A 12 kg mains cable reel, 325 mm in diameter, has to stand upright on the 3 mm sheet floor of a welding cart, with its axis level and 207 mm above the floor. Its hub bolts to a vertical face with four M8 bolts on a 50 mm square about that axis, and a 32 mm cable gland sticks out 22 mm through the middle of that face, while the reel's weight hangs 90 mm in front; behind the face, the floor offers two M8 bolts, 36 mm back and 180 mm apart. Kerbs can triple the weight, the reel's metal must be earthed to the floor through this part, and the yearly need is 200.

An upright cheek with a folded foot holds the reel in one piece. It is 5 mm S235, laser cut and folded once at an inside radius of 8 mm.

The reel's moment is 12 x 9.81 x 0.09 = 10.6 N m. The weakest level is at the hub's lower bolts, where the cheek is about 166 mm wide less two 9 mm holes: 10.6 N m / (148 x 5² / 6 mm³) = 17 MPa, or about 52 MPa over a kerb.

The foot runs 52 mm back, away from the drum, so its bolts can be reached with the reel on. It is 250 mm wide, which puts 35 mm of plate outside each bolt. Above, the cheek tapers to 130 mm and ends 40 mm over the axis. A 34 mm hole passes the gland. Paint is kept off round the bolts, so the earth path is metal to metal.

The part in CadQuery (millimetres):

```python
"""Reel stand. An upright cheek on a folded foot; x from the cheek's face, z from the floor. Round its bolts it is left bare, like the floor, which so earths it."""

import cadquery as cq

TUBE_D = 32
LOW_Z = 199
FLOOR_T = 3
STAND_T = 5
REEL_Y = 262
REEL_Z = 425
STAND_X, STAND_BASE, STAND_TOP, STAND_RISE, STAND_FOOT, STAND_BOLTS, STAND_BOLT_X, REEL_BOLTS = 212, 250, 130, 40, 52, 180, 36, 50
STAND_HOLE = 34
FLOOR_Z = LOW_Z + TUBE_D / 2 + FLOOR_T
CLEAR = {2.5: 2.9, 3: 3.4, 4: 4.5, 5: 5.5, 6: 6.6, 8: 9}


STAND_HOLES = [(STAND_X + STAND_BOLT_X, REEL_Y + side * STAND_BOLTS / 2) for side in (-1, 1)]
STAND_BEND = 8
STAND_AXLE = REEL_Z - FLOOR_Z
STAND_SHOULDER = 30


def stand_cheek(low):
    """The stand seen along the reel's axis, from low up."""
    top = STAND_AXLE + STAND_RISE
    return (
        cq.Workplane("YZ")
        .polyline([(-STAND_BASE / 2, low), (STAND_BASE / 2, low), (STAND_BASE / 2, STAND_SHOULDER), (STAND_TOP / 2, top), (-STAND_TOP / 2, top), (-STAND_BASE / 2, STAND_SHOULDER)])
        .close()
        .extrude(STAND_FOOT + 1, both=True)
        .edges("|X and >Z")
        .fillet(20)
    )


t, top = STAND_T, STAND_AXLE + STAND_RISE
stand = (
    cq.Workplane("XZ")
    .polyline([(0, top), (0, 0), (STAND_FOOT, 0), (STAND_FOOT, t), (t, t), (t, top)])
    .close()
    .extrude(STAND_BASE / 2, both=True)
)
stand = stand.edges("|Y").edges(cq.selectors.NearestToPointSelector((0, 0, 0))).fillet(STAND_BEND + t)
stand = stand.edges("|Y").edges(cq.selectors.NearestToPointSelector((t, 0, t))).fillet(STAND_BEND)
stand = stand.intersect(stand_cheek(-1))

floor_bolts = (
    cq.Workplane("XY")
    .pushPoints([(x - STAND_X, y - REEL_Y) for x, y in STAND_HOLES])
    .circle(CLEAR[8] / 2)
    .extrude(t)
)
reel_bolts = (
    cq.Workplane("YZ", origin=(0, 0, STAND_AXLE))
    .rarray(REEL_BOLTS, REEL_BOLTS, 2, 2)
    .circle(CLEAR[8] / 2)
    .extrude(t)
)
axle_hole = cq.Workplane("YZ", origin=(0, 0, STAND_AXLE)).circle(STAND_HOLE / 2).extrude(t)

result = stand.cut(floor_bolts).cut(reel_bolts).cut(axle_hole)
```
